- Closes the left side of a countertop toaster, over wiring and rising warm air. Guests touch it.
- Measure x from the toaster's centre plane, y from its front, z from the counter.
- Opening: y 0 to 418, z 130 to 410. The front edge is upright to z 294, then leans back 32°.
- Front edge: enters a 2 mm gap, x 141 to 143, behind a 10 mm deep lip. Just inward of the gap, a ledge has its top at z 270.
- Top: passes inside a skirt with its inner face at x 143, reaching down to z 387 at the rear.
- Rear wall, outer face y 417: two 4.2 mm tapping screws at x 134.5, z 190 and 350; an upright slot, 5 × 14 mm, at x 125.5, z 276.5.
- Hexagonal leg collars turn just below z 130 and reach x 135.5.
- It must stay hanging when the screws are out.
- 3,000 a year.

The cover has to hang by itself before any screw goes in, and that sets its edges. It is 1 mm stainless 304, laser cut and folded, with a brushed face.

The front edge starts at y 4, so 6 mm of it sits behind the lip. A tab 12 mm wide at that edge rests on the ledge; a second tab, on the rear flange, enters the slot in the rear wall. Together they carry the cover while the fitter reaches for the screws.

The rear flange is 16 mm deep, with two 5 mm clearance holes. The bottom flange is only 6 mm: it ends at x 137, which leaves 1.5 mm to the turning leg collars. The top edge is left flat and runs up to z 406, so the skirt overlaps it by 19 mm at the rear and hides the cut edge.

The part in FreeCAD (millimetres):

```python
"""Left cover."""

from math import cos, radians, sin

import FreeCAD as App
import Part
from FreeCAD import Vector

T, R = 1, 1.5
B = R + T  # from a square corner to the start of its bend
CLEAR = 5
HALF = 144
DEPTH = 418
BASE_Z = 130
KNEE_Z = 294
TOP_Z = 410
SLOPE = 32
SKIRT_Z = 387
STOP_Z = 255
STOP_L = 30
COVER_BACK, COVER_FOOT, TAB_Z, TAB_W, TAB_L = 16, 6, STOP_Z + STOP_L / 2 + 0.5, 12, 8  # its flanges, and the tabs that it hangs on


def on_slope(along, depth=0):
    """(y, z) so far up the leaning front edge of the opening, and so deep under it."""
    s, c = sin(radians(SLOPE)), cos(radians(SLOPE))
    return along * s + depth * c, KNEE_Z + along * c - depth * s


COVER_SCREWS = [(-(HALF - 9.5), z) for z in (190, 350)]


def flange(start, outward, along, width, length):
    """A bend and the flat beyond it; length counts from the outer corner."""
    k = sin(radians(45))
    inward = along.cross(outward)

    def at(u, v):
        return start + outward * u + inward * v

    profile = Part.Wire([
        Part.Arc(at(0, 0), at(B * k, B - B * k), at(B, B)).toShape(),
        Part.LineSegment(at(B, B), at(B, length)).toShape(),
        Part.LineSegment(at(B, length), at(R, length)).toShape(),
        Part.LineSegment(at(R, length), at(R, B)).toShape(),
        Part.Arc(at(R, B), at(R * k, B - R * k), at(0, T)).toShape(),
        Part.LineSegment(at(0, T), at(0, 0)).toShape(),
    ])
    return Part.Face(profile).extrude(along * width)


def make_left_cover():
    side, foot, rear, top = -(HALF - T), BASE_Z + R, DEPTH - B, TOP_Z - 4
    slope_top = on_slope((top - on_slope(0, 4)[1]) / cos(radians(SLOPE)), 4)
    outline = [(4, foot), (4, KNEE_Z - 1), slope_top, (rear, top), (rear, foot), (4, foot)]
    cover = Part.Face(Part.makePolygon([Vector(side, y, z) for y, z in outline])).extrude(Vector(T, 0, 0))
    back = flange(Vector(side, rear, SKIRT_Z - 1), Vector(0, 1, 0), Vector(0, 0, -1), SKIRT_Z - 1 - foot, COVER_BACK)
    bottom = flange(Vector(side, rear, foot), Vector(0, 0, -1), Vector(0, -1, 0), rear - 4, COVER_FOOT)  # clears the turning collars of the legs
    front_tab = flange(Vector(side, 4, TAB_Z), Vector(0, -1, 0), Vector(0, 0, 1), TAB_W, TAB_L)  # with the screws out, this tab rests on the ledge
    back_tab = flange(Vector(side + COVER_BACK, DEPTH, TAB_Z + TAB_W), Vector(1, 0, 0), Vector(0, 0, -1), TAB_W, TAB_L)  # and this one in the slot of the rear wall
    screws = [Part.makeCylinder(CLEAR / 2, 2 * T, Vector(x, DEPTH, z), Vector(0, -1, 0)) for x, z in COVER_SCREWS]
    return cover.multiFuse([back, bottom, front_tab, back_tab]).cut(screws).removeSplitter()


result = make_left_cover()
Part.show(result)
```
